- First gear of a clockwork toy: the mainspring drives it through a ratchet, and it turns the crankshaft six times as fast.
- Datum: the arbor's axis. The wheel runs free on a 5.2 mm seat while the key winds.
- The crank's pinion is 11.2 mm away: 8 teeth, module 0.4, 20°, shifted out by 0.4 module, 2.4 mm wide.
- The ratchet's moving half is a spring click on the arbor. It has two opposite fingers, 1.2 mm wide at 5.5 mm radius, whose tips dip 0.65 mm toward the wheel.
- Up to 50 N mm at about 20 rpm.
- A 2 mm rod passes 11.3 mm from the axis.
- 50,000 a year.

Six to one on an 8-tooth pinion means 48 teeth. The pinion is shifted out by 0.4 module, so the wheel is shifted in by the same amount to keep the 11.2 mm centres. The tips then reach 9.9 mm and clear the rod by 0.4 mm.

A flat gear is quick to blank, so it is DC01 sheet, 0.8 mm thick and zinc plated. The tooth force is 50/9.6 = 5.2 N, small for steel. The thickness comes from the click: its tips dip 0.65 mm and stay within the wheel.

The ratchet is simply six windows in the same blank, each 2.2 × 2.7 mm. An even number lets both opposite fingers drop together, and a new hold comes every 60°. The windows lie between bore and teeth, with about 1.7 mm of metal inside and 2 mm outside. The bore is 5.3 mm, 0.1 mm over its seat.

The part in build123d (millimetres):

```python
"""Great wheel."""

from math import acos, cos, degrees, pi, radians, sin, tan
from build123d import *

def polar(r, angle):
    return r * cos(radians(angle)), r * sin(radians(angle))


PLAY = 0.1  # of a pin in its punched hole
MODULE = 0.4
PRESSURE = 20
SHIFT = 0.4
GREAT_TEETH = 48
GREAT_TOOTH = (-SHIFT, 1.1, 0.08)
GREAT_T = 0.8
GREAT_SEAT_D = 5.2
CLICK_T = 0.3
CLICK_R = 5.5
CLICK_W = 1.2
CLICK_END = 2
CLICK_TIP = 1.9
CLICK_DIP = 20
CLICK_WINDOWS = 6


def filled(edges):
    face = Face(Wire(edges))
    return face if face.normal_at().Z > 0 else -face


def gear(teeth, shift, addendum, backlash, turn=0):
    """Involute teeth, the first of them centred at the angle turn."""
    pitch, alpha = MODULE * teeth / 2, radians(PRESSURE)
    base, root, tip = pitch * cos(alpha), pitch + MODULE * (shift - 1.25), pitch + MODULE * (shift + addendum)
    at_base = (pi / 2 + 2 * shift * tan(alpha)) / teeth - backlash / 2 / pitch + tan(alpha) - alpha
    flank = [(r, degrees(at_base - tan(acos(base / r)) + acos(base / r))) for r in (base, (base + tip) / 2, tip)]
    edges, step = [], 360 / teeth
    for middle in (turn + k * step for k in range(teeth)):
        for s in (-1, 1):
            edges.append(Edge.make_three_point_arc(*[polar(r, middle + s * a) for r, a in flank]))
            edges.append(Edge.make_line(*[polar(r, middle + s * flank[0][1]) for r in (root, base)]))
        edges.append(Edge.make_line(*[polar(tip, middle + s * flank[2][1]) for s in (-1, 1)]))
        edges.append(Edge.make_line(polar(root, middle + flank[0][1]), polar(root, middle + step - flank[0][1])))
    return filled(edges)


def click_windows():
    """The ratchet: windows in the great wheel that the click's fingers drop into."""
    edge, length = CLICK_END + CLICK_T * sin(radians(CLICK_DIP)) + 0.01, CLICK_TIP + 0.8
    with BuildSketch() as windows:
        with PolarLocations(0, CLICK_WINDOWS), Locations((CLICK_R, length / 2 - edge)):
            RectangleRounded(CLICK_W + 1, length, 0.4)
    return windows.sketch


with BuildPart() as wheel:
    extrude(gear(GREAT_TEETH, *GREAT_TOOTH), GREAT_T)
    extrude(click_windows(), GREAT_T, mode=Mode.SUBTRACT)
    Hole((GREAT_SEAT_D + PLAY) / 2)

result = wheel.part
```
